Turns angle heads round the nose of a router spindle. Datum: the spindle's nose face; distances run rearward.

- Angle head: a 10 mm torque pin at radius 57.5 enters from the front at 14 mm, in any of three positions 120 degrees apart.
- Two thin bearings, 120 x 136 x 8, from 42 to 58 mm. Their inner rings have a 125.6 mm shoulder.
- Ring gear: clamps the inner rings from 58 mm, centres on 120 mm, and has its inner floor at 61 mm. Six M4 screws and, midway between two of them, a 4 mm dowel, all at radius 55.2.
- Wipers at 34 mm: one runs on a 130 mm outside, one in a 101 mm bore.
- Fixed nose inside: 100.5 mm.
- Torque 48 N m, either way, endless; wood dust.
- 400 a year.

Little wall is left between the fixed nose and the bearings: from 101 to 120 mm, or 9.5 mm. It has to hold M4 threads, so I use tempered 42CrMo4 tube, turned, drilled and ground on the seat. The threads sit in the middle of that wall with 2.7 mm or more on each side.

The front part is 130 mm across for the wiper. Its last millimetre steps down to 125 mm, so it touches the bearing's inner ring and stays clear of the outer one. The seat is 18.4 mm long: 16 mm for the bearings and 2.4 mm for the gear, which centres on the 1.6 mm ahead of the chamfer. It ends 0.6 mm short of the gear's floor, so the screws clamp the bearings.

Three sockets, 12 mm deep, are there for the pin. They are 10.2 mm wide, because at 10 mm the pin would have no play, and the angle head's taper already fixes where it goes. The 0.2 mm of play lets the head turn by 0.2 degrees. At 48 N m the pin pushes with 835 N, only 7 MPa on the socket's wall.

CAD program (OpenSCAD, mm):

```openscad
// Drive ring. z = 0 is its front face, 14 mm behind the spindle's nose face; z runs rearward.

$fn = 96;
eps = 0.01;

M4_D = 4;
M4_PITCH = 0.7;
M4_CORE = 3.3;
DRILL_POINT = 140;
SIX = [0:60:300];
NIP = 0.6;  // gap under the ring gear's floor, so that it clamps both bearings, each of which may be 0.25 narrow
THIN_BORE = 120;
PIN_D = 4;
PIN_DEPTH = 8;
GEAR_FLOOR_Z = 61;
THIN_Z = 42;
RING_Z = 14;
RING_BORE = 101;
RING_D = 130;
SHOULDER_D = 125;
RING_SCREWS_R = 55.2;
RING_PIN_ANGLE = 30;
// for an angle head's torque pin
SOCKETS = [90, 210, 330];
SOCKETS_R = 57.5;
SOCKET_D = 10.2;  // the pin is 10, and the head's taper fixes where it goes
SOCKET_DEPTH = 12;
RING_THREAD_DEPTH = 12;
CHAMFER = 0.8;

seat = THIN_Z - RING_Z;
length = GEAR_FLOOR_Z - NIP - RING_Z;

// Places children at radius r, at each of the angles.
module polar(r, angles) {
    for (a = angles) rotate(a) translate([r, 0, 0]) children();
}

// A hole up from z = 0 that ends in a drill's point.
module drilled(d, depth) {
    rotate_extrude()
        polygon([
            [0, -eps],
            [d / 2, -eps],
            [d / 2, depth],
            [0, depth + d / 2 / tan(DRILL_POINT / 2)]
        ]);
}

// A drilled hole with an M4 thread at the mouth.
module tapped(depth) {
    drilled(M4_CORE, depth + 2 * M4_PITCH);
    translate([0, 0, -eps]) cylinder(d = M4_D, h = depth + eps);
}

module body() {
    rotate_extrude($fn = 360)
        polygon([
            [RING_BORE / 2, 0],
            [RING_D / 2 - CHAMFER, 0],
            [RING_D / 2, CHAMFER],
            [RING_D / 2, seat - 1],
            [SHOULDER_D / 2, seat - 1],
            [SHOULDER_D / 2, seat],
            [THIN_BORE / 2, seat],
            [THIN_BORE / 2, length - CHAMFER],
            [THIN_BORE / 2 - CHAMFER, length],
            [RING_BORE / 2 + CHAMFER, length],
            [RING_BORE / 2, length - CHAMFER]
        ]);
}

difference() {
    body();
    polar(SOCKETS_R, SOCKETS) drilled(SOCKET_D, SOCKET_DEPTH);
    translate([0, 0, length]) {
        polar(RING_SCREWS_R, SIX)
            rotate([180, 0, 0]) tapped(RING_THREAD_DEPTH);
        polar(RING_SCREWS_R, [RING_PIN_ANGLE])
            rotate([180, 0, 0]) drilled(PIN_D, PIN_DEPTH + 1);
    }
}
```
